Children program a toy robot by fitting pegs to the face of a slowly turning ring. This peg tells a brake to stay on for two steps.

- The ring's bore is 48 mm across, widening slightly towards the face. The face lies 8.5 mm from the ring's mid-plane. Marks on the bore's wall reach up to 5.6 mm from the mid-plane, and whatever part of the peg enters the bore must end short of them.
- Holes 3 mm across at the face and 7.7 mm deep lie at radius 26.7 mm, 9° apart. They are straight for 2.5 mm, then narrow by 2° a side. Neighbouring pegs may fill the next steps.
- The brake's follower must be held at radius 33 mm, between 16.2 and 17.6 mm from the mid-plane. It presses inward with about 2 N.
- Fixed clips reach in to radius 29.4 mm and stand up to 12.2 mm from the mid-plane there; the peg passes over them.
- A child may stop the ring by this peg: 28 N along its path.
- It pulls off with fingers, under 10 N, many times.
- 1,200,000 a year.

At 1.2 million a year the peg should be one moulding with no separate spring. ABS is stiff enough for the cam and gives enough for a light snap.

Two 2.9 mm posts enter neighbouring holes, so the peg can't twist. Held at the cam, 8.4 mm above the ring's face, they bend: 28 × 8.4 / (2 × 2.4 mm³) = 49 MPa. The cam also lies 6.3 mm outside the posts, which stand 4.2 mm apart, so the load twists the peg and pushes each post sideways with up to 28 × 6.3 / 4.2 = 42 N. Over the 2.1 mm between the ring's face and the posts' webs, that adds 42 × 2.1 / 2.4 = 37 MPa at right angles to the first: at worst √(49² + 37²) = 61 MPa. ABS yields at about 45 MPa, and a round post folds at about 1.7 times that, 76 MPa. So the posts may stay bent, and this needs a test. With 0.1 mm of play they slide in freely, and grip comes from elsewhere: a skirt reaches into the ring's bore and carries two small beads. The beads bend the skirt by about 0.15 mm and pinch the ring between skirt and posts.

The cam leans outward over the clips. Its underside is 14.2 mm from the mid-plane at radius 29.5 mm, clear of their 12.2 mm. It spans 17.8°, just under two steps, so neighbours fit. Its ends are bevelled by about 0.4 mm to ease the follower on and off. The gate sits on the ridge, away from the face that the follower rubs.

The model, in CadQuery:

```python
"""Long side peg."""

import math
import cadquery as cq


def polar(radius, angle):
    return radius * math.cos(math.radians(angle)), radius * math.sin(math.radians(angle))


FINE = 0.6  # degrees: deep walls, ribs and bores
GAP = 0.2
LEAD = 0.3
GRIP = 2.5
BORE_R = 24
RING_HALF = 8.5
STEPS = 40
STEP = 360 / STEPS
PEG_PLAY = 0.1
PEG_BEAD = 0.22
SKIRT_END = 5.8
PEG_DRAW = PEG_PLAY / 2 + 0.02  # the bead draws a peg's post against one side of its hole
SIDE_HOLE_R, SIDE_HOLE_D, SIDE_PEG_R = 26.7, 3, 33


def post(d, z0, z1, lean=0):
    """A round post on the X axis, from z0 down to z1; it narrows on the way by the draft."""
    return cq.Workplane("XY", origin=(SIDE_HOLE_R - PEG_DRAW, 0, z0)).circle(d / 2).extrude(z1 - z0, taper=lean)


def rib(x0, x1, width, z0, z1):
    """A rib along the X axis, from z0 down to z1; it narrows on the way by the draft."""
    return cq.Workplane("XY", origin=((x0 + x1) / 2, 0, z0)).rect(x1 - x0, width).extrude(z1 - z0, taper=FINE)


def bead(at, z):
    """A bead at z, 5 degrees long, on a wall that stands at X = at and faces along X."""
    foot, crest = at - GAP, at + PEG_BEAD
    return (
        cq.Workplane("XZ")
        .polyline([(foot, z - 0.6), (at, z - 0.6), (crest, z - 0.15), (crest, z + 0.25), (at, z + 0.85), (foot, z + 0.85)])
        .close()
        .revolve(5, (0, 0), (0, 1))
        .rotate((0, 0, 0), (0, 0, 1), -2.5)
    )


steps = 2

span, skirt, back, root = steps * STEP / 2 - 0.1, BORE_R - 1.37, BORE_R + 0.05 - PEG_DRAW, 11.2
land = RING_HALF - GRIP

cheeks = (
    cq.Workplane("XY", origin=(0, 0, 18.7))
    .polyline([
        polar(20, -span), polar(SIDE_PEG_R - 0.4, -span), polar(SIDE_PEG_R + 1, 2.4 - span),
        polar(SIDE_PEG_R + 1, span - 2.4), polar(SIDE_PEG_R - 0.4, span), polar(20, span),
    ])
    .close()
    .extrude(SKIRT_END - 1 - 18.7, taper=FINE)
)

peg = (
    cq.Workplane("XZ")
    .polyline([
        (skirt - 0.5, 11.6), (30.5, 18.7), (SIDE_PEG_R, 17.6), (SIDE_PEG_R - 0.05, 16.2), (29.5, 14.2),
        (back + 0.06, root), (back, SKIRT_END), (skirt + 0.1, SKIRT_END), (skirt, 10.8), (skirt - 0.45, 10.8),
    ])
    .close()
    .revolve(360, (0, 0), (0, 1))
    .intersect(cheeks)
)

features = [
    post(SIDE_HOLE_D + 0.5, 13.8, RING_HALF, FINE),
    post(SIDE_HOLE_D - PEG_PLAY, RING_HALF, land),
    post(SIDE_HOLE_D - PEG_PLAY, land, 2.5, 2).faces("<Z").edges().chamfer(LEAD),  # lead-in at the tip
    rib(back - 0.5, SIDE_HOLE_R - 1, 1.8, root + 1.2, root - 0.6),  # web from the skirt to the post
    rib(skirt - 0.42, skirt + 0.5, 1, 11, SKIRT_END),  # rib
    bead(back + 0.02, SKIRT_END + 0.7),
]
for k in range(steps):
    angle = (k - (steps - 1) / 2) * STEP
    for feature in features:
        peg = peg.union(feature.rotate((0, 0, 0), (0, 0, 1), angle))

result = peg
```
